On this drone, liquid is broken into droplets by a spinning disc under each of four small motors. I need that disc.

The motor's lower face is the datum. Its 6 mm shaft points down. From 7.5 to 16 mm below the face the shaft is D-shaped, with the flat 2.5 mm from its axis, and an M3 thread enters its end. Liquid drips onto the disc's upper side from above, about 27 mm from the axis. The motor's skirt is 66 mm across.

The motor turns at 14,000 rpm. For fine droplets the rim has to run at 50 m/s or more. Liquid must be brought up to speed before it reaches the edge, and leave in many even threads. Expect pesticides, liquid fertiliser and the odd knock from stubble. We need 40,000 a year.

At 14,000 rpm, 50 m/s needs at least 68 mm of diameter. I take 80 mm, which gives 59 m/s. A plate 2 mm thick is enough: its own spin loads it with only a few MPa.

Twelve low ribs run outward from 11 to 31 mm radius. They catch the liquid where it drips and carry it round with the disc. At the rim, 36 short teeth, 4 mm high, divide the film into even threads.

The hub hangs below the plate, so the upper side stays clear for liquid. It has a D-shaped bore with 0.05 mm of play, and a 2 mm floor with a hole for the M3 screw. The flat drives the disc; the screw only holds it on.

PA6-GF30 is stiff and takes a knock. Ribs, teeth and bore all open along the axis, so a plain two-part mould makes the disc in one shot, well suited to 40,000 a year.

The model, in build123d:

```python
"""Spray disc. Z points up along the motor's shaft; the motor's lower face lies at Z = -304."""

import math
from build123d import *

SPRAY_DISC_D = 80
SPRAY_DISC_Z = -312
SPRAY_HUB_Z = -322
CLEAR = {2.9: 3.3, 3: 3.4, 4: 4.5, 4.2: 4.7, 5: 5.5, 6: 6.2}
ADD, CUT, KEEP, HERE = Mode.ADD, Mode.SUBTRACT, Mode.INTERSECT, Location()
FLIP = Rot(180, 0, 0)
SIDE_VIEW = Location(Plane.XZ)


def outline(points, radius=0):
    face = Face(Wire.make_polygon([(x, y, 0) for x, y in points]))
    face = face if face.normal_at().Z > 0 else Face(Wire.make_polygon([(x, y, 0) for x, y in points[::-1]]))
    return face.fillet_2d(radius, face.vertices()) if radius else face


def rect(x0, x1, y0, y1, radius=0):
    return outline([(x0, y0), (x1, y0), (x1, y1), (x0, y1)], radius)


def centred(length, width, radius=0, x=0, y=0):
    return rect(x - length / 2, x + length / 2, y - width / 2, y + width / 2, radius)


def prism(face, z0, z1, draft=0, at=HERE, mode=ADD):
    """Extrudes a face that lies at z0 to z1, narrowing by the draft."""
    rise = Vector(0, 0, abs(z1 - z0))
    solid = Solid.extrude_taper(face, rise, draft) if draft else Solid.extrude(face, rise)
    add(at * Pos(0, 0, z0) * (solid if z1 > z0 else solid.mirror(Plane.XY)), mode=mode)


def posts(spots, d, z0, z1, draft=0, at=HERE, mode=ADD):
    """Round bosses or holes, d across at z0, narrowing by the draft toward z1."""
    high = abs(z1 - z0)
    solid = Solid.make_cone(d / 2, d / 2 - high * math.tan(math.radians(draft)), high) if draft else Solid.make_cylinder(d / 2, high)
    add([at * Pos(x, y, z0) * (HERE if z1 > z0 else FLIP) * solid for x, y in spots], mode=mode)


def post(d, z0, z1, draft=0, at=HERE, mode=ADD):
    posts([(0, 0)], d, z0, z1, draft, at, mode)


def turned(profile, at=HERE, mode=ADD):
    """Revolves a profile of (radius, z) about Z."""
    add(at * Solid.revolve(SIDE_VIEW * outline(profile), 360, Axis.Z), mode=mode)


def ring_of(solid, count, start=0, mode=ADD):
    add([Rot(0, 0, start + 360 * k / count) * solid for k in range(count)], mode=mode)


def rib(length, width, x, z0, z1, draft=1):
    with BuildPart() as p:
        prism(centred(length, width, x=x), z0, z1, draft)
    return p.part


def d_shape(d, flat):
    with BuildSketch() as s:
        Circle(d / 2)
        add(rect(-d, flat, -d, d), mode=KEEP)
    return s.face()


with BuildPart() as p:
    turned([(0, SPRAY_HUB_Z), (4.5, SPRAY_HUB_Z), (5.5, SPRAY_DISC_Z - 2), (SPRAY_DISC_D / 2, SPRAY_DISC_Z - 2), (SPRAY_DISC_D / 2, SPRAY_DISC_Z), (0, SPRAY_DISC_Z)])
    ring_of(rib(4, 1.4, SPRAY_DISC_D / 2 - 3, SPRAY_DISC_Z, SPRAY_DISC_Z + 4), 36)
    ring_of(rib(20, 1.4, 21, SPRAY_DISC_Z, SPRAY_DISC_Z + 3), 12)
    prism(d_shape(6.1, 2.55), SPRAY_HUB_Z + 2, SPRAY_DISC_Z, mode=CUT)
    post(CLEAR[3], SPRAY_HUB_Z, SPRAY_DISC_Z, mode=CUT)

result = p.part
```
